The lamp of a small microscope needs a body that joins a light source, a lens and a holder on one axis. Heights are in mm from the lamp board's upper face, z = 0.

The board has its LED on the axis and two 3.2 holes, 15 apart, for screws from below. The lens is 12 across, flat on one side, 1.6 thick at its edge and 4.4 in the middle. Its flat side faces the LED at z 27. The stage above starts at z 32 and passes a beam 8 wide.

The holder is a block with a 22 bore from z 8 to 24, eased at its upper mouth to 22.8, and has an M4 set screw at z 16. After service the lamp must return to the same height without measuring. Stray light spoils the picture. The only load is the set screw. We make 400 a year.

Everything shares one axis, so this is a turned part, in 6061, worked from both ends and anodised black to swallow reflections.

The body is 21.95 across and slides into the 22 bore. At z 24 a collar, 25 across, stands on the holder's top, so the height comes back by itself each time and the set screw only has to hold.

An 8 bore lets through just the beam that the stage passes. At the top a seat, 12.1 across and 3 deep, centres the lens, which is glued in on a ledge 2 wide. The body ends at z 30; the lens's dome reaches 31.4 and stays under the stage.

Two M3 threads, 6 deep, in the lower face take the board's screws. With the 8 bore they keep 2 of metal on either side. They are tapped in a jig after turning.

The model, in FreeCAD:

```python
"""Lamp housing."""

import FreeCAD as App
import Part
from FreeCAD import Vector

TUBE_D = 22
HOLDER_T = 16
LAMP_HOLDER_Z = 112
LAMP_COLLAR_D = 25
LAMP_Z, LAMP_L, LAMP_BORE, LAMP_SCREWS, LENS_D, LENS_SEAT = 96, 30, 8, 15, 12, 3
Z = Vector(0, 0, 1)
PITCH = {3: 0.5, 4: 0.7, 5: 0.8, 6: 1}


def drill(shape, points, way, d, depth):
    """Holes into a face that looks along way."""
    return shape.cut([Part.makeCylinder(d / 2, depth, p, way * -1) for p in points])


def tap(shape, points, way, d, depth):
    """Blind threads, drilled three pitches deeper."""
    shape = drill(shape, points, way, d, depth)
    return drill(shape, points, way, d - PITCH[d], depth + 3 * PITCH[d])


def turned(*profile):
    """A solid of revolution about z, from its corners (diameter, z)."""
    points = [Vector(d / 2, 0, z) for d, z in profile]
    face = Part.Face(Part.makePolygon(points + points[:1]))
    return face.revolve(Vector(0, 0, 0), Z, 360)


def level(points, z):
    return [Vector(p[0], p[1], z) for p in points]


LAMP_COLLAR = LAMP_HOLDER_Z + HOLDER_T / 2 - LAMP_Z
LAMP_HOLES = [(side * LAMP_SCREWS / 2, 0) for side in (-1, 1)]

d = TUBE_D - 0.05
housing = turned(
    (LAMP_BORE, 0),
    (d - 1, 0),
    (d, 0.5),
    (d, LAMP_COLLAR),
    (LAMP_COLLAR_D, LAMP_COLLAR),
    (LAMP_COLLAR_D, LAMP_L),
    (LENS_D + 0.1, LAMP_L),
    (LENS_D + 0.1, LAMP_L - LENS_SEAT),
    (LAMP_BORE, LAMP_L - LENS_SEAT),
)
housing = tap(housing, level(LAMP_HOLES, 0), Z * -1, 3, 6)

result = housing
Part.show(result)
```
